Two small cameras sit side by side in a plastic housing on the nose of a drone. This part closes the housing from behind and carries both cameras, so that they come out with it for repair.

Datum: the centre of the housing's rear rim, x to the left as seen from behind, z up.

- Rim: 49 × 25 mm outside, corners of 9 mm radius, wall 1.6 mm.
- Housing bosses at (0, ±9) take 2.2 × 6.5 mm tapping screws.
- Cameras: 19 mm square, 6.4 and 18.7 g with their lenses, centred at (±11.5, 0), their backs level with the rim. Each has M2 threads, 4 mm deep, at (+6, +4.5) and (−6, −4.5) from its own centre, for M2 × 5 screws.
- Each camera's 5.5 × 3 mm socket points backward and must stay reachable.
- Behind the rim, 5 mm is free apart from screw heads and plugs, but only 2.5 mm along the upper edge, which also needs a 1 mm chamfer to pass a bridge behind it as the housing tilts up. The bridge's nearest edge is 17.25 mm from the tilt axis, which runs sideways 10 mm in front of the datum.
- Outdoors in sun and drizzle. 5,000 a year.

The loads are tiny, 25 g of cameras, so weather and screw lengths decide this part. ASA keeps its strength in sunlight and moulds cleanly at 5,000 a year.

The plate follows the rim's outline and is 2 mm thick. An M2 × 5 screw then enters the camera by 3 mm and can't reach the bottom of its 4 mm thread. Four 2.4 mm holes take those screws and two more the housing's.

Behind each camera an 8 × 5 mm slot leaves its socket open, so the lead can be unplugged with the lid in place. It also lets some damp in, which I accept.

Two small tongues, 6 mm high and 1.5 mm long, reach inside the housing's side walls with 0.1 mm of play and centre the lid sideways before the screws go in. Its height comes from the housing's two screws, within 0.1 mm. The rear edge has a 1 mm chamfer and passes the bridge by 0.6 mm. The head of the upper housing screw doesn't pass: it is 1.8 mm high and at its top still 1.4 mm in radius, so it reaches √(13.8² + 10.4²) = 17.28 mm from the tilt axis and rubs on the bridge. The lid must get a flat round that hole, 5 mm wide, 0.5 mm deep and open to the upper edge, which sinks the head and leaves it almost 0.4 mm of room. Everything draws straight fore and aft, so the mould needs no slides.

CAD program (FreeCAD, mm):

```python
"""Camera lid. The origin lies 10 mm in front of the centre of the housing's rear rim; y points backward, and x to the left as seen from behind."""

import math

import FreeCAD as App
import Part
from FreeCAD import Vector

M2_CLEAR = 2.4
DRAFT = 1
SHUT_DRAFT = 4
MOULD_PLAY = 0.2
SHELL_W = 49
SHELL_H = 25
SHELL_R = 9
SHELL_BACK = 10
LID_T = 2
SHELL_T = 1.6
LID_SPIGOT = (1.2, 6, 1.5)
LENS_PITCH = 23
CORE_SCREW = (6, 4.5)
LID_SCREW_Z = 9
LID_SLOT = (8, 5)


def both(*points):
    """Each point on the left and on the right."""
    return [(side * p[0], *p[1:]) for p in points for side in (1, -1)]


def outline(width, height, radius, y):
    """A rectangle in the upright plane at y, centred on the y axis, with rounded corners if the radius is not 0."""
    a, b = width / 2, height / 2
    if radius == 0:
        return Part.makePolygon([Vector(x, y, z) for x, z in ((-a, -b), (a, -b), (a, b), (-a, b), (-a, -b))])
    i, j = a - radius, b - radius
    m = radius * math.sqrt(0.5)
    points = [Vector(x, y, z) for x, z in (
        (-i, -b), (i, -b), (i + m, -j - m),
        (a, -j), (a, j), (i + m, j + m),
        (i, b), (-i, b), (-i - m, j + m),
        (-a, j), (-a, -j), (-i - m, -j - m),
    )]
    edges = []
    for n in range(0, 12, 3):
        start, end, middle = points[n:n + 3]
        edges.append(Part.LineSegment(start, end).toShape())
        edges.append(Part.Arc(end, middle, points[(n + 3) % 12]).toShape())
    return Part.Wire(edges)


def drafted(width, height, radius, y, depth, angle=DRAFT):
    """The outline at y, extruded along y by the depth with draft: it narrows on its way."""
    inset = abs(depth) * math.tan(math.radians(angle))
    start = outline(width, height, radius, y)
    end = outline(width - 2 * inset, height - 2 * inset, max(radius - inset, 0), y + depth)
    return Part.makeLoft([start, end], True, True)


LENSES = both((LENS_PITCH / 2, 0))
CORE_SCREWS = [(k * CORE_SCREW[0], k * CORE_SCREW[1]) for k in (1, -1)]
LID_SCREWS = [(0, LID_SCREW_Z), (0, -LID_SCREW_Z)]

lid = drafted(SHELL_W, SHELL_H, SHELL_R, SHELL_BACK, LID_T)
lid = lid.makeChamfer(1, [e for e in lid.Edges if e.CenterOfMass.y > SHELL_BACK + LID_T - 0.01])

spigot = drafted(*LID_SPIGOT[:2], 0, SHELL_BACK, -LID_SPIGOT[2], SHUT_DRAFT)
spigots = [
    spigot.translated(Vector(x, 0, z))
    for x, z in both(((SHELL_W - LID_SPIGOT[0] - MOULD_PLAY) / 2 - SHELL_T, 0))
]
lid = lid.multiFuse(spigots).removeSplitter()

slot = Part.Face(outline(*LID_SLOT, 1, SHELL_BACK)).extrude(Vector(0, LID_T, 0))
openings = [slot.translated(Vector(x, 0, z)) for x, z in LENSES]
screws = [(x + dx, z + dz) for x, z in LENSES for dx, dz in CORE_SCREWS] + LID_SCREWS
for x, z in screws:
    openings.append(Part.makeCylinder(M2_CLEAR / 2, LID_T, Vector(x, SHELL_BACK, z), Vector(0, 1, 0)))
lid = lid.cut(openings)

result = lid
Part.show(result)
```
